A sprayer's side hatch, 14.4 kg and hinged at the roof, is held up by one gas spring at its rear end, and this part carries half of the spring's moment, 75 N m when shut and up to 88 N m part-way open, to the front end so that the hatch doesn't twist. It joins two upright ribs inside the hatch, whose facing sides are 720 mm apart, and lies along a flat strip of skin 136 mm wide; behind that skin there is 45 mm of room before the spray tank. The hatch's lower edge is about 900 mm from the hinge and has a gap of 3 mm to its neighbours; with a hatch on each side, 300 are needed a year, for wet outdoor use.

This is a matter of twist, so I want a closed section. A tube of 60 × 30 × 2 has a torsion constant of about 125,000 mm⁴. A flat strip of 60 × 6, with much the same weight, has about 4,000. With the hatch shut, 37 N m turns the tube 0.15° over its length, which moves one end of the hatch's lower edge 2.4 mm outward against the other. The 3 mm gap lies fore and aft, so this doesn't close it; the edge only stands that much proud. Part-way open, under 44 N m, the shear stress is still only about 7 MPa.

The 60 mm side lies against the skin, where there is width to spare, and the 30 mm depth leaves about 15 mm to the tank. S235 tube is sawn square to 720 mm, so both ends meet the ribs flat and can be welded to them on three sides; the fourth lies on the skin, where no torch reaches. Welds to the skin stiffen that panel too. It needs no holes or bends.

CAD program (CadQuery, mm):

```python
"""Hatch tube. Keeps the gas spring, which pushes at one edge, from twisting the hatch"""

import cadquery as cq

RIB_T = 6
RIB_Y = (44, 770)
HATCH_TUBE = (60, 30, 2)

HATCH_TUBE_L = RIB_Y[1] - RIB_T - RIB_Y[0]
w, h, wall = HATCH_TUBE
length = HATCH_TUBE_L

bore = (
    cq.Workplane("XY")
    .rect(w - 2 * wall, h - 2 * wall)
    .extrude(length)
    .edges("|Z")
    .fillet(wall)
)

tube = (
    cq.Workplane("XY")
    .rect(w, h)
    .extrude(length)
    .edges("|Z")
    .fillet(2 * wall)
    .cut(bore)
)

result = tube
```
